One part is to join a motor to an oil-filled gear case and carry the motor shaft's front bearing, in wet air up to 40 °C. Measured from the case's end face toward the motor, the case has a 55 H7 bore and M6 studs on a 64 mm square that stand out 18.5 mm; a 42 x 12 mm bearing lies at -12.5 to -0.5 with a 0.5 mm shim on each side, a 42 x 7 mm oil seal at -22.5 to -15.5, and the motor frame's 106 mm spigot, 3 mm long, arrives at 46 mm with four M4 threads on a 120 mm circle, midway between the studs, round a 24 mm shaft. A jam loads the shaft with 1.05 kN sideways, 36 mm in front of the bearing's middle; an M4 bonding lead is also connected here, and 20,000 are needed a year.

Case, bearing and motor frame must share one axis, and oil must stay on its own side. I die-cast the flange in A380, with two slides for its waist, and turn both ends. Bearing, shims, circlip and seal share a 42 mm bore inside the nose, so the bearing's load reaches the case without crossing the bell. The bore ends at a shoulder with a 37 mm throat, 6.5 mm clear of the shaft. An O-ring groove of 52.6 mm leaves 1.2 mm for a 1.5 mm ring, a squeeze of one fifth. Behind the foot the body narrows to 52 mm, which gives a spanner access to the M6 nuts; from their seats to the bell there is about 15 mm. Webs 5 mm thick tie foot and bell together across that gap. The M4 screws enter the 9 mm thick ring from the case's side. A flat milled seat, 12 mm across with an M4 thread, takes the bonding lead.

The part in CadQuery (millimetres):

```python
"""Input flange."""

from math import radians, tan
import cadquery as cq

STOCK = 0.5
EDGE = 0.5
SLIP = 0.03
CLEAR = {3: 3.4, 4: 4.5, 6: 6.6, 8: 9}  # ISO 273
PITCH = {3: 0.5, 4: 0.7, 6: 1, 10: 1, 16: 1.5, 20: 1.5}
TAP_DEPTH = {4: 10, 6: 13}
FRONT_BEARING = (20, 42, 12)
FRONT_SHIM = (30, 41.8, 0.5)
FRONT_CLIP = (36.5, 44.5, 1.75)
CLIP_PLAY = 0.1
O_GROOVE = 2
O_ROOT = 52.6  # squeezes the O-ring by a fifth
WALL = 3.5
FOOT, FOOT_T, FOOT_R, WEB_T = (84, 100), 12.5, 10, 5
BOND_AT, BOND_SEAT = (-10.5, 7), 12
BELL_Z, BELL_R, RING_Z, RING_R, JOINT_Z = 26, 56, 37, 57, 46
EAR_CIRCLE = 60
EAR_TIP = 65.5
EAR_W = 9
EAR_FLANK = 30
STUD_SQUARE, NUT_Z, NUT_CUTTER, NUT_CUTTER_R = 64, 11, (63, 6), 68
NOSE_D, NOSE_Z, O_RING_Z, WAIST_D, THROAT_D = 55, -23, -3, 52, 37
FRONT_CLIP_Z = -FRONT_BEARING[2] - 2 * FRONT_SHIM[2]
REGISTER_D, REGISTER_L = 106, 3
NOSE = [(NOSE_D - 2, NOSE_Z), (NOSE_D - SLIP, NOSE_Z + 2), (NOSE_D - SLIP, 0)]


def level(z):
    return cq.Workplane("XY", origin=(0, 0, z))


def turned(profile):
    """Revolves an outline of (diameter, z) about Z."""
    return (
        cq.Workplane("XZ")
        .polyline([(d / 2, z) for d, z in profile])
        .close()
        .revolve(360, (0, 0, 0), (0, 1, 0))
    )


def eared_ring():
    """The ring with four screw ears where flange and frame meet."""
    root = EAR_W / 2 + 12 * tan(radians(EAR_FLANK))
    ear = [(EAR_TIP - 12, -root), (EAR_TIP, -EAR_W / 2), (EAR_TIP, EAR_W / 2), (EAR_TIP - 12, root)]
    return (
        cq.Sketch()
        .parray(0, 0, 360, 4)
        .polygon(ear + ear[:1])
        .reset()
        .circle(RING_R)
        .clean()
        .reset()
        .vertices()
        .fillet(1.5)
        .reset()
    )


BOND_FACE = cq.Plane((-FOOT[0] / 2 + STOCK, *BOND_AT), (0, 0, 1), (-1, 0, 0))
wide, high = FOOT

# Foot and bell
foot = cq.Sketch().rect(wide, high).vertices().fillet(FOOT_R).reset()
flange = level(FOOT_T + 1).placeSketch(foot).extrude(-FOOT_T - 1, taper=1.5)
bell = (
    level(BELL_Z - 0.5)
    .circle(BELL_R)
    .extrude(RING_Z - BELL_Z + 0.5)
    .faces("<Z")
    .edges()
    .fillet(RING_Z - BELL_Z - 1)
)
gap = (  # opens to both sides
    cq.Workplane("XZ")
    .polyline([
        (-high, FOOT_T - 2), (0, FOOT_T + 0.7), (high, FOOT_T - 2),
        (high, BELL_Z + 2.3), (0, BELL_Z - 0.4), (-high, BELL_Z + 2.3),
    ])
    .close()
    .extrude(high, both=True)
)
flange = flange.union(bell).cut(gap)

# Waist, blended into foot and bell
flange = flange.union(level(0).circle(WAIST_D / 2).extrude(RING_Z))
flange = flange.edges("%ELLIPSE").filter(lambda e: abs(e.Center().y) < WAIST_D / 2 + 1).fillet(2)

flange = flange.union(level(RING_Z).placeSketch(eared_ring()).extrude(JOINT_Z - RING_Z, taper=1.5))

# Webs
upright = (
    cq.Workplane("YZ")
    .polyline([
        (2 - high / 2, FOOT_T - 2), (high / 2 - 2, FOOT_T - 2),
        (high / 2 + 3, BELL_Z + 5), (-high / 2 - 3, BELL_Z + 5),
    ])
    .close()
    .extrude(WEB_T / 2, both=True)
)
web = (
    level(FOOT_T - 2)
    .polyline([
        (0, -WEB_T / 2 - 0.7), (wide / 2 - 0.5, -WEB_T / 2), (wide / 2 - 0.5, WEB_T / 2),
        (0, WEB_T / 2 + 0.7), (0.5 - wide / 2, WEB_T / 2), (0.5 - wide / 2, -WEB_T / 2),
    ])
    .close()
    .extrude(BELL_Z + 2 - (FOOT_T - 2))
    .edges("|Z and (>X or <X)")
    .fillet(1.5)
)
flange = flange.union(upright).union(web)

# Nose with its O-ring groove
nose = turned([
    (0, NOSE_Z),
    *NOSE[:2],
    (NOSE_D - SLIP, O_RING_Z - O_GROOVE / 2),
    (O_ROOT, O_RING_Z - O_GROOVE / 2),
    (O_ROOT, O_RING_Z + O_GROOVE / 2),
    (NOSE_D - SLIP, O_RING_Z + O_GROOVE / 2),
    NOSE[2],
    (0, 0),
])
flange = flange.union(nose)

# Hollow under the foot, with a rib behind the bond screw
hollow = (
    cq.Sketch()
    .rect(wide - 2 * WALL, high - 2 * WALL)
    .rarray(wide, high, 2, 2)
    .rect(wide - STUD_SQUARE + 12, high - STUD_SQUARE + 12, mode="s")
    .reset()
    .vertices(">X or <X or >Y or <Y")
    .fillet(1.5)
    .reset()
    .vertices(cq.selectors.BoxSelector((-27, -27, -1), (27, 27, 1)))
    .fillet(6)
    .reset()
    .circle(NOSE_D / 2 + 1, mode="s")
    .push([(-wide / 2, BOND_AT[0])])
    .rect(wide, 2 * WALL, mode="s")
    .reset()
    .vertices(cq.selectors.BoxSelector((-wide / 2, BOND_AT[0] - 4, -1), (-20, BOND_AT[0] + 4, 1)))
    .fillet(1.5)
    .reset()
    .rarray(STUD_SQUARE + 2, high - 16, 2, 2)
    .circle(WALL)
    .reset()
    .rarray(STUD_SQUARE, STUD_SQUARE, 2, 2)
    .circle(3)
    .reset()
)
flange = flange.cut(
    level(-STOCK)
    .placeSketch(hollow)
    .extrude(NUT_Z - 3 + STOCK, taper=3.5)
    .faces(">Z")
    .edges()
    .fillet(0.8)
)

# Inside of throat, waist and bell
inside = (
    cq.Sketch()
    .polygon([
        (0, -STOCK), (THROAT_D / 2, -STOCK), (THROAT_D / 2 + 0.3, 2.5), (WAIST_D / 2 - 4, 3),
        (WAIST_D / 2 - 3, BELL_Z + WALL), (BELL_R - WALL - 1, BELL_Z + WALL),
        (REGISTER_D / 2 - STOCK, JOINT_Z + 1), (0, JOINT_Z + 1), (0, -STOCK),
    ])
    .vertices(">>Y[-2]")
    .fillet(5)
    .reset()
)
flange = flange.cut(cq.Workplane("XZ").placeSketch(inside).revolve(360, (0, 0, 0), (0, 1, 0)))

# Bearing seat with its clip groove, and the register; both have a lead-in
bearing_seat = turned([
    (0, NOSE_Z),
    (FRONT_BEARING[1] + 2 * EDGE, NOSE_Z),
    (FRONT_BEARING[1], NOSE_Z + EDGE),
    (FRONT_BEARING[1], FRONT_CLIP_Z - FRONT_CLIP[2]),
    (FRONT_CLIP[1], FRONT_CLIP_Z - FRONT_CLIP[2]),
    (FRONT_CLIP[1], FRONT_CLIP_Z + CLIP_PLAY),
    (FRONT_BEARING[1], FRONT_CLIP_Z + CLIP_PLAY),
    (FRONT_BEARING[1], 0),
    (0, 0),
])
register = turned([
    (0, JOINT_Z - REGISTER_L - EDGE),
    (REGISTER_D, JOINT_Z - REGISTER_L - EDGE),
    (REGISTER_D, JOINT_Z - EDGE),
    (REGISTER_D + 2 * EDGE, JOINT_Z),
    (0, JOINT_Z),
])
flange = flange.cut(bearing_seat).cut(register)

# Screw holes and room for the nuts
ear_holes = level(RING_Z).polarArray(EAR_CIRCLE, 0, 360, 4).circle(CLEAR[4] / 2).extrude(JOINT_Z - RING_Z)
stud_holes = level(0).rarray(STUD_SQUARE, STUD_SQUARE, 2, 2).circle(CLEAR[6] / 2).extrude(FOOT_T + 1)
nut_room = level(NUT_Z).polarArray(NUT_CUTTER_R, 45, 360, 4).circle(NUT_CUTTER[0] / 2).extrude(NUT_CUTTER[1])
flange = flange.cut(ear_holes).cut(stud_holes).cut(nut_room)

# Bond screw: blind thread, drilled three pitches deeper
flange = (
    flange.cut(cq.Workplane(BOND_FACE).circle(BOND_SEAT / 2).extrude(2))
    .cut(cq.Workplane(BOND_FACE).circle(4 / 2).extrude(-TAP_DEPTH[4]))
    .cut(cq.Workplane(BOND_FACE).circle((4 - PITCH[4]) / 2).extrude(-TAP_DEPTH[4] - 3 * PITCH[4]))
)

result = flange
```
